Design the mount from which a belt-drive gearmotor hangs in a stainless carriage. Measure back from the reducer's output axis, inward from the left side beam's inner face, and down from that beam's top.
The unit weighs 110 N, its centre of mass 90 mm ahead of the axis. It hangs on four M8 bolts, 28 mm ahead of and behind the axis and 55 and 91 mm inward. It must shift at least 25 mm fore and aft to tension the belt, drawn backwards by an M6 jack screw that lies 57 mm inward and 33 mm down. The mount can be welded to the side beam and to the underside of a 30 mm cross tube, level with the datum, that begins 109 mm behind the axis. The place is wet; 150 a year.

The plate lies level with the side beam's top, so one long edge meets the beam and its rear end passes 25 mm under the cross tube. It is welded to both.

It is 4 mm 304, laser-cut, 110 mm wide and 194 mm long, with one fold. If the beam's weld did nothing, the weight would bend it at the tube's edge by 110 N x 199 mm / 293 mm³ = 75 MPa, which stainless takes easily.

Four slots, 41 x 9 mm, let the M8 bolts travel 33 mm fore and aft. Between the slots in each row, 15 mm of plate remains.

The jack screw needs something to pull against, so the rear end folds down 46 mm into a lug with a 6.6 mm hole. The screw's head bears on the lug's rear face and draws the gearmotor backwards while the bolts are slack.

The model, in OpenSCAD:

```openscad
// Motor plate. x counts inward from the reducer's middle, which lies 67 mm inward of the side beam's inner face; y backwards from the output axis; z up from the beam's top.

$fn = 96;

CLEAR_6 = 6.6;
CLEAR_8 = 9;
TUBE = 30;
SIDE_X = 350;
GEAR_X = -268;
MOUNT_T = 4;
MOUNT_W = 110;
MOUNT_FRONT = -60;
MOUNT_LUG = 134;
LUG_H = 46;
SLOT_L = 41;
MOUNT_X = TUBE / 2 - SIDE_X - GEAR_X;
MOUNT_BOLTS = [for (x = [-12, 24], y = [-28, 28]) [x, y]];
JACK_X = -10;
JACK_BELOW = 33;
BEND_R = MOUNT_T + 1;  // inside the bend
eps = 0.01;

function arc(centre, r, from, to, steps = 24) =
    [for (i = [0 : steps])
        let (a = from + (to - from) * i / steps)
        centre + r * [cos(a), sin(a)]];

// The section of the sheet, with a square bend between the plate and its lug.
module folded() {
    outer = BEND_R + MOUNT_T;
    centre = [MOUNT_LUG - outer, -outer];
    polygon(concat(
        [[MOUNT_LUG, -LUG_H]],
        arc(centre, outer, 0, 90),
        [[MOUNT_FRONT, 0], [MOUNT_FRONT, -MOUNT_T]],
        arc(centre, BEND_R, 90, 0),
        [[MOUNT_LUG - MOUNT_T, -LUG_H]]
    ));
}

// A slot along y, of the given overall length.
module slot(length, width, height) {
    linear_extrude(height)
        hull()
            for (side = [-1, 1])
                translate([0, side * (length - width) / 2])
                    circle(d = width);
}

difference() {
    translate([MOUNT_X, 0, 0])
        rotate([90, 0, 90])
            linear_extrude(MOUNT_W)
                folded();

    for (point = MOUNT_BOLTS)
        translate([point[0], point[1], -MOUNT_T - eps])
            slot(SLOT_L, CLEAR_8, MOUNT_T + 2 * eps);

    translate([JACK_X, MOUNT_LUG - MOUNT_T / 2, -JACK_BELOW])
        rotate([90, 0, 0])
            cylinder(d = CLEAR_6, h = MOUNT_T + 2 * eps, center = true);
}
```
